- Floor and sides of a server sled that slides into an enclosure; 40,000 a year.
- Datum: centre line, underside, the bezel's front face; x right, y rearward, z up. Millimetres.
- Enclosure takes 210.9 wide, 40.3 high, and y up to 495.
- Fitted sled: 8 kg, carried by its ends.
- Floor standoffs, in 4.2 holes, at x/y: -76/25, 56/36, ±81/105, ±81/262.5, 0/262.5, -81/441, -81/486, 81/447, 81/486, -26/472, 13/448, 26/477, -44/477, 97.8/356, 97.8/412.
- Right wall: the same standoffs at y/z 139/15 and 169/15; a battery holder's T-shaped key at y 153, z 29 to 34.
- Drive cage: M3 flat screws at z 27.5, y 78 on both sides, y 42 on the left.
- Handle: pivot at x/y 97/9. Its 3 mm stop pin, 12.3 behind the pivot, reaches into the floor and swings 45° forward to the left. Its claw leaves through the right wall, ahead of y 24.5 and below z 14.8. Its bracket's screw: y/z 32.5/8.5.
- Brace clips catch under z 35.6 in both walls, y 257 to 278.
- Bezel: its sides take the place of the walls ahead of y 15.
- Grounding clips, 5 wide, grip the front edges of both walls at z 30.5; a slot at y 27.5 gives each one's tail room.

The tray has to slide, locate everything else and carry 8 kg. I bend it as one channel from 1.0 mm galvanised steel. Held at its ends, 80 N spread over 488 mm gives 4,900 Nmm, which is under 10 MPa even where the brace's slots weaken the walls. Thicker sheet would only add to the 1.1 kg that the blank already weighs.

With so many holes, a progressive die suits 40,000 a year. It punches and embosses the sheet flat, then folds both walls at an inside radius of 1 mm.

The standoffs clinch flush, so the underside stays smooth. In the right wall they stand in a panel sunk by 0.4 mm, which keeps their heads off the enclosure. The cage's screws sit in countersinks for the same reason.

The right wall is open at the front for the claw. Each wall has a notch and a slot for the brace's clip, and fifteen small vents near the front. A small tab folds inward at the left rear.

The part in FreeCAD (millimetres):

```python
"""Tray."""

import FreeCAD as App
import Part
from FreeCAD import Vector
from math import cos, radians, sin, tan

WIDTH = 210.9
HEIGHT = 40.3
T, BEND_R = 1.0, 1.0                                  # sheet steel, inside radius
OUT = WIDTH / 2
IN = OUT - T
TRAY_FRONT, TRAY_REAR = 2.5, 491
DIMPLES, DIMPLE = [(66, 25), (100, 20)], 4.5
PANELS, PANEL_SUNK = [(73, 87, 7, 19), (112, 250, 7, 26), *[(y - DIMPLE / 2, y + DIMPLE / 2, z - DIMPLE / 2, z + DIMPLE / 2) for y, z in DIMPLES]], 0.4
CAGE_SCREWS, CAGE_SCREW_Z = [(1, 78), (-1, 78), (-1, 42)], 27.5      # side, y
CSK_D = 5
CSK_HOLE = 3.2
CSK_CONE = 120
STANDOFF_D = 4.2
BRACE_GAP = (257, 278)
CLIP_Y = 16
CLIP_Z = 30.5
CLIP_W = 5
BEZEL = 15
CORNER_Z = 14.8
PIVOT, PIVOT_D, SWING = (97, 9), 4, 45
PIVOT_SCREW = (32.5, 8.5)
STOP_R = 12.3
STOP_D = 3
EDGE_X = 81
BOARD_SCREWS = [(-76, 25), (56, 36), (-EDGE_X, 105), (EDGE_X, 105), (-EDGE_X, 262.5), (0, 262.5), (EDGE_X, 262.5)]
RISER_POSTS, NET_POSTS = [(-EDGE_X, 441), (-EDGE_X, 486)], [(EDGE_X, 447), (EDGE_X, 486)]
WELLS = [(-26, 472), (13, 448)]
GUIDE_X = (26, -44)
GUIDE_SCREWS = [(x, 477) for x in GUIDE_X]
BOARD_HOLES = BOARD_SCREWS + RISER_POSTS + NET_POSTS + WELLS + GUIDE_SCREWS
BRACE_CLIP_L = 15
BRACE_CATCH = 35.6
HOLDER_SCREWS = (139, 169)
HOLDER_Z = 15
KEY_Y = 153
KEY_Z = 31
GRIP_AT = (97.8, 384)
GRIP_EAR = 28
GRIP_SCREWS = [(GRIP_AT[0], GRIP_AT[1] + s * GRIP_EAR) for s in (-1, 1)]

X, Y, Z = Vector(1, 0, 0), Vector(0, 1, 0), Vector(0, 0, 1)


def edges_along(shape, axis):
    """The straight edges of a shape that run along an axis."""
    return [e for e in shape.Edges if isinstance(e.Curve, Part.Line) and e.Curve.Direction.cross(axis).Length < 1e-6]


def trough(width, bottom, r):
    """A block as long as the tray, its two lower edges rounded."""
    block = Part.makeBox(width, TRAY_REAR - TRAY_FRONT, HEIGHT - bottom, Vector(-width / 2, TRAY_FRONT, bottom))
    return block.makeFillet(r, [e for e in edges_along(block, Y) if e.CenterOfMass.z < HEIGHT / 2])


def panel(field, start, end):
    """A field's block on both walls, from x = start in to x = end, where it is bevelled."""
    u0, u1, v0, v1 = field
    block = Part.makeBox(
        start - end, u1 - u0 + 2 * PANEL_SUNK, v1 - v0 + 2 * PANEL_SUNK,
        Vector(end, u0 - PANEL_SUNK, v0 - PANEL_SUNK),
    )
    block = block.makeFillet(2 + PANEL_SUNK, edges_along(block, X))
    block = block.makeChamfer(PANEL_SUNK, [e for e in block.Edges if e.CenterOfMass.x < end + 0.01])
    return block.fuse(block.mirror(Vector(0, 0, 0), X))


def prism_across(points):
    """A prism through both walls, its outline given as (y, z)."""
    outline = Part.makePolygon([Vector(-WIDTH, y, z) for y, z in points + points[:1]])
    return Part.Face(outline).extrude(Vector(2 * WIDTH, 0, 0))


def box_across(y, z, length, height):
    """A box through both walls, centred on (y, z)."""
    return Part.makeBox(2 * WIDTH, length, height, Vector(-WIDTH, y - length / 2, z - height / 2))


tray = trough(WIDTH, 0, BEND_R + T).cut(trough(2 * IN, T, BEND_R))

# rear top corners of the walls
tray = tray.cut(prism_across(
    [(473, HEIGHT), (TRAY_REAR, 32), (TRAY_REAR + 5, 32), (TRAY_REAR + 5, HEIGHT + 5), (473, HEIGHT + 5)]
))
tray = tray.makeFillet(12, [e for e in edges_along(tray, X) if e.CenterOfMass.y > 470 and e.CenterOfMass.z > 30])

# room for the bezel
wall = T + 2.2
for x in (-OUT, OUT - wall):
    tray = tray.cut(Part.makeBox(wall, 2 * BEZEL, HEIGHT, Vector(x, -BEZEL, 0)))

# brace gap and catch, grounding clips
tray = tray.cut([
    prism_across([(BRACE_GAP[0], HEIGHT), (BRACE_GAP[0] + 2, 37.8), (BRACE_GAP[1] - 2, 37.8), (BRACE_GAP[1], HEIGHT)]),
    box_across(sum(BRACE_GAP) / 2, BRACE_CATCH - 1.3, BRACE_CLIP_L + 3, 2.6),
    box_across(BEZEL, CLIP_Z, 2 * (CLIP_Y - BEZEL), CLIP_W + 1),
    box_across(CLIP_Y + 11.5, CLIP_Z, 1.4, CLIP_W + 2),
])

# vents
tray = tray.cut([
    box_across(42 + i * 4.5, 5.5 + j * 4.5, 3, 2.9)
    for i in range(5) for j in range(3)
])

for field in PANELS:
    tray = tray.fuse(panel(field, IN + T / 2, IN - PANEL_SUNK))
    tray = tray.cut(panel(field, OUT + T, OUT - PANEL_SUNK))

# keying tab
bend = Vector(-IN + BEND_R, TRAY_REAR + 3 + T / 2 - (BEND_R + T), 12)
diagonal = Vector(-cos(radians(45)), sin(radians(45)), 0)
outer_start, outer_end = bend - X * (BEND_R + T), bend + Y * (BEND_R + T)
inner_start, inner_end = bend + Y * BEND_R, bend - X * BEND_R
tip_x = -OUT + T / 2 + 6
tab = Part.Wire([
    Part.makeLine(Vector(-OUT, TRAY_REAR - 1, 12), outer_start),
    Part.Arc(outer_start, bend + diagonal * (BEND_R + T), outer_end).toShape(),
    Part.makeLine(outer_end, Vector(tip_x, outer_end.y, 12)),
    Part.makeLine(Vector(tip_x, outer_end.y, 12), Vector(tip_x, inner_start.y, 12)),
    Part.makeLine(Vector(tip_x, inner_start.y, 12), inner_start),
    Part.Arc(inner_start, bend + diagonal * BEND_R, inner_end).toShape(),
    Part.makeLine(inner_end, Vector(-IN, TRAY_REAR - 1, 12)),
    Part.makeLine(Vector(-IN, TRAY_REAR - 1, 12), Vector(-OUT, TRAY_REAR - 1, 12)),
])
tray = tray.fuse(Part.Face(tab).extrude(Vector(0, 0, 10)))

# window for the claw
tray = tray.cut(Part.makeBox(wall, 24.5, CORNER_Z, Vector(IN - 2.2, 0, 0)))

# T-shaped keyhole and holder screws
tray = tray.cut(Part.makeBox(T + 1, 2, 5, Vector(IN - 1, KEY_Y - 2 / 2, KEY_Z + 3 - 5)))
tray = tray.cut(Part.makeBox(T + 1, 7, 2, Vector(IN - 1, KEY_Y - 7 / 2, KEY_Z + 3 - 2)))
tray = tray.cut([Part.makeCylinder(STANDOFF_D / 2, T + 1, Vector(IN - 1, y, HOLDER_Z), X) for y in HOLDER_SCREWS])

# holes in the floor
tray = tray.cut([Part.makeCylinder(STANDOFF_D / 2, T, Vector(x, y, 0)) for x, y in BOARD_HOLES + GRIP_SCREWS])
tray = tray.cut(Part.makeCylinder((PIVOT_D + 0.6) / 2, T, Vector(*PIVOT, 0)))

# what the stop pin sweeps, about the pivot, with 0.5 to spare; the handle's bracket ends the swing
stop_r = STOP_D / 2 + 0.5
stop_x = -STOP_R * sin(radians(SWING)) - stop_r
stop_y = STOP_R * cos(radians(SWING)) - stop_r
sweep = Part.makeBox(
    stop_r + 0.7 - stop_x, STOP_R + stop_r + 0.4 - stop_y, T,
    Vector(PIVOT[0] + stop_x, PIVOT[1] + stop_y, 0),
)
tray = tray.cut(sweep.makeFillet(stop_r, edges_along(sweep, Z)))

# countersunk screws, right wall and left wall
csk_depth = CSK_D / 2 / tan(radians(CSK_CONE / 2))
for side, y, z in [(s, y, CAGE_SCREW_Z) for s, y in CAGE_SCREWS] + [(1, *PIVOT_SCREW)]:
    at, inward = Vector(side * OUT, y, z), Vector(-side, 0, 0)
    hole = Part.makeCylinder(CSK_HOLE / 2, T, at, inward)
    tray = tray.cut(hole.fuse(Part.makeCone(CSK_D / 2, 0, csk_depth, at, inward)))

result = tray.removeSplitter()
Part.show(result)
```
